A patrol robot's head needs a curved bar across its face that carries a light and holds the visor on. The visor is a 2 mm formed sheet, located by lips but not screwed. At the bar it reaches to about x ±110, where the head's side caps begin, and it has a 12 mm hole in the middle for the light's lead.

Origin on the head's pan axis, y toward the face, heights from the bar's middle. At that level the skin passes about y 149 at x 0, y 129 at x ±122, y 95 at x ±150 and y 70 at x ±157; the full surface comes as a file. A ring stands 1 mm out of the skin at each side, behind y 83.

Behind the skin, at x ±122 and height 0, are bosses with 2.8 mm holes for 3.5 × 25 tapping screws. The light is a flexible adhesive strip, 15.6 mm high and 4.6 mm thick over its lamps, with a plug 11 mm across behind its middle. Its ends lie at y 86. No screw should show. People will knock against the bar. Ten a year.

The back must follow a doubly curved skin and the front a different curve. At ten a year that means printing: PA12, sintered and painted.

The back lies 0.25 mm off the skin, so that the bar traps the visor without straining it. Round each screw hole a pad 12 mm across stands out by those 0.25 mm and meets the side cap. Without the pads nothing would bear on the skin there, and the screws would draw the bar in until it pressed on the visor. The back clears the side rings by 0.3 mm. The front bows out to y 177, which makes the bar about 28 mm thick in the middle, and it thins toward the ears. It is 42 mm high, with 4 mm rounding on the front edges, where people knock.

A channel, 16 mm high and 5 mm deep, runs along the front, but not out to the tips. The strip sits inside it, below the surface. Both screws go in through the channel's floor, in 8 mm counterbores that end at y 141, and the strip then covers them. That leaves about 12 mm of material under each head. A 12 mm hole in the middle passes the plug.

The channel stops at y 84 on each side, just past the strip's ends, where its floor is still over 3 mm thick. If it ran on to the bar's tips, the floor there would be about 1 mm at mid-height and almost nothing at its upper edge, which wouldn't print soundly or stand a knock.

The part in CadQuery (millimetres):

```python
"""Light bar. Heights here run from the floor: the middle of the bar, the brief's height 0, lies at z 1293."""

import math
import cadquery as cq

SEAM = 0.5
HEAD_HALF = 162
HEAD_FULLNESS = 3.4
HEAD_CENTRE = (8, 1350)
HEAD = [(-30, 1499), (40, 1491), (102, 1462), (140, 1402), (151, 1330), (144, 1268), (114, 1227), (55, 1217), (-5, 1215), (-56, 1227),
        (-86, 1280), (-106, 1350), (-114, 1420), (-109, 1470), (-80, 1494)]  # y, z: side outline, face toward +Y
EAR = [(-78, 1436, 12), (-64, 1345, 150), (-28, 1264, 45), (80, 1258, 16), (86, 1325, 60), (28, 1420, 70)]  # y, z, radius
BAR_Z, BAR_H, BAR = 1293, 42, [(0, 177), (70, 172), (128, 153), (158, 116), (164, 70)]  # x, y of the light bar's outer face
BAR_SCREW_X = 122
SIDES = (1, -1)


def head_form(wall=0):
    """The head about its pan axis: the side outline, shrinking toward each ear. With a wall, what lies so far under the skin."""
    centre = cq.Vector(*HEAD_CENTRE)
    outline = cq.Edge.makeSpline([cq.Vector(*p) for p in HEAD], periodic=True)
    spots = [(outline.positionAt(k / 28) - centre, outline.tangentAt(k / 28).cross(cq.Vector(0, 0, 1))) for k in range(28)]
    radius = sum(p.Length for p, _ in spots) / len(spots)
    rings = []
    for degrees in range(-84, 85, 12):
        c, s = math.cos(math.radians(degrees)), math.sin(math.radians(degrees))
        reach = (c ** HEAD_FULLNESS + abs(s) ** HEAD_FULLNESS) ** (-1 / HEAD_FULLNESS)
        normal = cq.Vector(math.copysign(abs(s) ** (HEAD_FULLNESS - 1), s) / HEAD_HALF, c ** (HEAD_FULLNESS - 1) / radius, 0).normalized()
        points = [centre + p * (c * reach) + inward * (wall * normal.y) for p, inward in spots]
        x = HEAD_HALF * s * reach - wall * normal.x
        ring = cq.Edge.makeSpline([cq.Vector(x, p.x, p.y) for p in points], periodic=True, parameters=list(range(len(points) + 1)))
        rings.append(cq.Wire.assembleEdges([ring]))
    return cq.Solid.makeLoft(rings)


def bar_plan(z, inset=0):
    """The outline, at height z, of all that lies behind the light bar's outer face."""
    points = [*((-x, y) for x, y in BAR[:0:-1]), *BAR]
    line = cq.Edge.makeSpline([cq.Vector(*p) for p in points])
    inner = [line.positionAt(k / 16) + line.tangentAt(k / 16).cross(cq.Vector(0, 0, 1)) * inset for k in range(17)]
    return (
        cq.Workplane("XY", origin=(0, 0, z))
        .spline([(p.x, p.y) for p in inner])
        .lineTo(inner[-1].x - 20, inner[-1].y - 4 - inset)
        .lineTo(inner[0].x + 20, inner[0].y - 4 - inset)
        .close()
    )


def rods(places, y, d, depth):
    """Cylinders at the places (x, height above the bar's middle), from y back toward the head."""
    return cq.Workplane("XZ", origin=(0, y, BAR_Z)).pushPoints(places).circle(d / 2).extrude(depth)


LAMP_HOLE_D = 12  # for the light's plug
STRIP, BAR_SEAT_Y = (16, 5), 141  # height and depth of the light's channel; where the bar's screws bear
CHANNEL_END_Y, BAR_PAD_D = 84, 12  # the channel stops short of the thin tips; pad round each screw hole

channel = (
    cq.Workplane("XY", origin=(0, CHANNEL_END_Y + 150, BAR_Z))
    .box(400, 300, STRIP[0])
    .cut(bar_plan(BAR_Z - 20, STRIP[1]).extrude(40))
)

bezels = (
    cq.Workplane("YZ")
    .polyline([(y, z) for y, z, _ in EAR])
    .close()
    .offset2D(SEAM, "intersection")
    .extrude(200, both=True)
)
for y, z, r in EAR:
    bezels = bezels.edges(cq.selectors.NearestToPointSelector((0, y, z))).fillet(r + SEAM)
bezels = bezels.intersect(cq.Workplane(obj=head_form(-1.3)))

# they bear on the side caps, so that the screws don't press the bar on the visor
screws = [(side * BAR_SCREW_X, 0) for side in SIDES]
pads = rods(screws, BAR_SEAT_Y, BAR_PAD_D, 25).cut(cq.Workplane(obj=head_form()))

result = (
    bar_plan(BAR_Z - BAR_H / 2)
    .extrude(BAR_H)
    .edges("%BSPLINE")
    .fillet(4)
    .cut(channel)
    .cut(cq.Workplane(obj=head_form(-0.25)))
    .cut(bezels)
    .union(pads)
    .cut(rods(screws, BAR_SEAT_Y + 30, 8, 30))
    .cut(rods(screws, BAR_SEAT_Y + 30, 3.8, 60))
    .cut(rods([(0, 0)], BAR[0][1], LAMP_HOLE_D, 45))
)
```
